We need the bearer for one end of a slatted shelf under a sewing box; it also ties two legs together. Datum: the middle of its length.

- Legs: inner faces 194 mm apart, each 27 mm wide. One 4 x 45 mm wood screw comes through each leg at mid-width, square to it, and stands 29 mm proud.
- Slats: four, 28 mm wide and 7 mm thick, lie across the top at -81, -27, 27 and 81 mm. Each is fixed to the bearer by one 1.6 x 20 mm nail, with 13 mm of it in the bearer. The nails need not be on the centreline.

The shelf holds a 3 kg basket, so 15 N falls on each bearer. Nothing may split, as there is no time for repairs at assembly. The yearly number is 6,000.

Load hardly matters here: 15 N in the middle of 194 mm gives 0.73 N·m, or 0.6 MPa in a section of 27 x 16 mm. The fastenings set the shape.

The bearer is beech, as wide as the legs, sawn to 194 mm with its edges rounded 2 mm. Each end has a central pilot, 2.8 mm across and 30 mm deep, for the leg's screw.

The outer slats' nails come down only 16 mm from the ends, in the stretch that the screws occupy. On the centreline they would hit them. All four nail pilots are therefore shifted 4.5 mm to one side, which leaves 1.7 mm between nail and screw. They are 1.3 mm across, so a nail near the end does not split the wood but still grips. At 13 mm deep they leave 3 mm of wood below. All the holes are drilled in a jig.

CAD program (CadQuery, mm):

```python
"""Cross rail."""

import cadquery as cq

box_w = 200
leg_w, leg_t, frame_r = 27, 16, 2
rail_ledge = 3
cross_l = box_w - 2 * rail_ledge
cross_w = leg_w
cross_h = leg_t
slat_t = 7
slat_pitch = 54
slats = 4
slat_ys = [(i - (slats - 1) / 2) * slat_pitch for i in range(slats)]
long_screw_l = 45
pilot_4 = 2.8
pilot_extra = 1
nail_l = 20
nail_pilot = 1.3
nail_offset = 4.5  # the nails pass outboard of the cross rail screws

result = (
    cq.Workplane("XY")
    .box(cross_w, cross_l, cross_h)
    .edges("|Y")
    .fillet(frame_r)
    .faces(">Y")
    .workplane(origin=(0, 0, 0))
    .hole(pilot_4, long_screw_l - leg_t + pilot_extra)
    .faces("<Y")
    .workplane(origin=(0, 0, 0))
    .hole(pilot_4, long_screw_l - leg_t + pilot_extra)
    .faces(">Z")
    .workplane(origin=(0, 0, 0))
    .pushPoints([(-nail_offset, y) for y in slat_ys])
    .hole(nail_pilot, nail_l - slat_t)
)
```
